Job: the handle on the end of a steel control rod, pulled or steered by hand for hours on a key cutting machine. Each machine has two such rods, so 3,000 are needed a year.

- The rod is 12 mm in diameter. Its last 24 mm carry an M12 thread, and the handle starts where the thread starts.
- The worst pull is 200 N across the rod, at the middle of the hand, about 44 mm beyond the start of the thread.
- On one rod a machine wall runs parallel to the rod, 33 mm from its axis. Fingers need 15 mm of that.
- The palm pushes on the free end as well as on the side.
- Indoor use, with oily hands and metal chips. It should feel warm and must not soften or loosen.

A palm-filling shape at 3,000 a year calls for moulding. I choose phenolic: it is hard, resists oil and does not soften in use.

The grip is 88 mm long. It swells from a 17 mm neck to 32 mm near the free end, which is domed for the palm. That leaves 17 mm to the wall for the fingers. Three shallow hollows round the thick end, nearly 3 mm deep, stop it from turning in the hand.

The M12 thread is 28 mm deep and takes all 24 mm of the rod's thread. Under 200 N the peak pressure on it is 200 / (12 × 24) + 6 × 200 × 32 / (12 × 24²) = 6.25 MPa, which is low for phenolic. The thread alone does not keep the grip from working loose, since the rod has no shoulder to tighten it against. So I have it glued on, with epoxy over all 24 mm of the thread, after rod and grip are both degreased. The epoxy must set before the handle is used. The grip then no longer unscrews, so a damaged one is changed together with its rod.

A tapered core hole runs on to 76 mm depth. Without it the thick end would be solid over 32 mm and slow to cure; with it the wall there is about 12 mm.

The part in CadQuery (millimetres):

```python
"""Grip."""

import math
import cadquery as cq

PITCH = 1.75
ROD_D = 12
GRIP_D = 32
GRIP_L = 88
GRIP_THREAD = 24
SCOOP_R, SCOOP_ARC, SCOOP_FLOOR = 14, 65, 14.2


def revolved(profile):
    """Revolves corners (diameter, z) about Z."""
    return (
        cq.Workplane("XZ")
        .polyline([(d / 2, z) for d, z in profile])
        .close()
        .revolve(360, (0, 0, 0), (0, 1, 0))
    )


# Tapped hole: thread, then the drill that goes first and its point
# The rod is glued into the thread with epoxy, since it has no shoulder
depth = GRIP_THREAD + 4
drill_d = round(ROD_D - PITCH + 0.01, 1)
drill_depth = depth + 3 * PITCH
GRIP_HOLE = [
    (0, 0),
    (ROD_D, 0),
    (ROD_D, depth),
    (drill_d, depth),
    (drill_d, drill_depth),
    (0, drill_depth + 0.18 * drill_d),
]
GRIP_CORE = [(0, 0), (9.8, 0), (8.4, GRIP_L - 12), (0, GRIP_L - 12)]

r, belly = GRIP_D / 2, GRIP_L - GRIP_D / 2

scoop = (
    cq.Workplane("XY")
    .moveTo(SCOOP_ARC + SCOOP_R, 0)
    .circle(SCOOP_R)
    .revolve(40, (0, 0, 0), (0, 1, 0))
    .rotate((0, 0, 0), (0, 1, 0), -30)
    .translate((SCOOP_FLOOR - SCOOP_ARC, 0, belly - 10))
)

grip = (
    cq.Workplane("XZ")
    .moveTo(0, GRIP_L)
    .lineTo(0, 0)
    .lineTo(8.5, 0)
    .lineTo(10, 7)
    .spline(
        [(10.3, 26), (11.5, 44), (14.6, 61), (r, belly)],
        tangents=[(0, 1), (0, 1)],
        includeCurrent=True,
    )
    .threePointArc((r * math.sqrt(0.5), belly + r * math.sqrt(0.5)), (0, GRIP_L))
    .close()
    .revolve(360, (0, 0, 0), (0, 1, 0))
)
for angle in (90, 210, 330):
    grip = grip.cut(scoop.rotate((0, 0, 0), (0, 0, 1), angle))

result = grip.cut(revolved(GRIP_CORE)).cut(revolved(GRIP_HOLE))
```
